A laboratory freezer stands on a 3 mm sheet-steel deck that is too thin for its castors and feet. This part stiffens the deck from below, once along the front and once along the rear.

Datum: middle of the deck's flat underside, on the line of the castor stems.
- Castors: M12 stems at 455 mm to each side, plates 58 mm across. Each carries up to 1,620 N. The wheel's top is 22 mm below the plate's seat, and the wheel sweeps a radius of 64 mm.
- Levelling feet, front only: M12 threads at 310 mm to each side, 2,000 N each. The weight comes down at the deck's sides, 505 mm from the middle.
- Front only: an M5 screw tip stands 6 mm out of the deck, 230 mm to the right and 18 mm forward.
- Room: 998 mm long, 48 mm to each side of the line.
- Indoors, wiped floors. 4,000 a year.

The feet set the strength: 2,000 N x 195 mm = 390 N·m. With the deck above it, a channel of 5 mm S235, 92 mm wide and 25 mm high, has a section modulus of about 1,900 mm³ at the foot hole, so it sees about 205 MPa. S235 yields at 235 MPa. The same channel in 4 mm would reach about 245 MPa.

It is laser-cut, bent at an inside radius of 5 mm, welded under the deck and powder-coated. The flanges point down and end 20 mm below the castor's seat, 2 mm above the wheel's top, so the wheel can swivel under them.

The castor holes are 12.5 mm. Sheet of 5 mm would hold fewer than three M12 threads, so the foot holes are 14.8 mm pilots for weld nuts. An 8 mm hole clears the M5 tip. Front and rear use the same piece; the rear one leaves the extra holes empty.

The part in FreeCAD (millimetres):

```python
"""Bearer, drawn upside down: the origin is the brief's datum, z points down from the deck and y points forward."""

import FreeCAD as App
import Part
from FreeCAD import Vector

BASE_Z = 62
DECK = 90
DECK_T = 3
COVER_T = 1.2
BEARERS, BEARER_L, BEARER_W, BEARER_T = (72, 670), 996, 92, 5  # channels under the deck that carry castors and feet
BEARER_AT = App.Placement(Vector(0, BEARERS[0], DECK - DECK_T), App.Rotation(Vector(1, 0, 0), 180))
SOLE = DECK - DECK_T - BEARER_T
CASTORS = [(s * 455, y) for s in (-1, 1) for y in BEARERS]
FEET = [(s * 310, BEARERS[0]) for s in (-1, 1)]
PILOT_D = 14.8
BATTERY_AT = Vector(230, 100, DECK)
STRAP_SCREWS = [BATTERY_AT + Vector(0, s * 46, COVER_T) for s in (-1, 1)]


def drill(piece, own, places, d, reach=8):
    """Holes under fasteners that are placed in the product, in a piece that stands at own."""
    centres = [own.inverse().multVec(place) for place in places]
    return piece.cut([Part.makeCylinder(d / 2, 2 * reach, c - Vector(0, 0, reach)) for c in centres])


def rounded_block(length, width, height, z, radius):
    """A block centred in x and y that stands on z, with its long bottom edges rounded."""
    block = Part.makeBox(length, width, height, Vector(-length / 2, -width / 2, z))
    edges = [e for e in block.Edges
             if abs(e.CenterOfMass.x) < 1e-6 and abs(e.CenterOfMass.z - z) < 1e-6]
    return block.makeFillet(radius, edges)


deep = DECK - DECK_T - BASE_Z
outside = rounded_block(BEARER_L, BEARER_W, deep, 0, 2 * BEARER_T)
inside = rounded_block(BEARER_L, BEARER_W - 2 * BEARER_T, deep, BEARER_T, BEARER_T)
p = outside.cut(inside)
p = drill(p, BEARER_AT, [Vector(x, y, SOLE) for x, y in CASTORS], 12.5)
p = drill(p, BEARER_AT, [Vector(x, y, SOLE) for x, y in FEET], PILOT_D)
p = drill(p, BEARER_AT, STRAP_SCREWS, 8, 12)

result = p.removeSplitter()
Part.show(result)
```
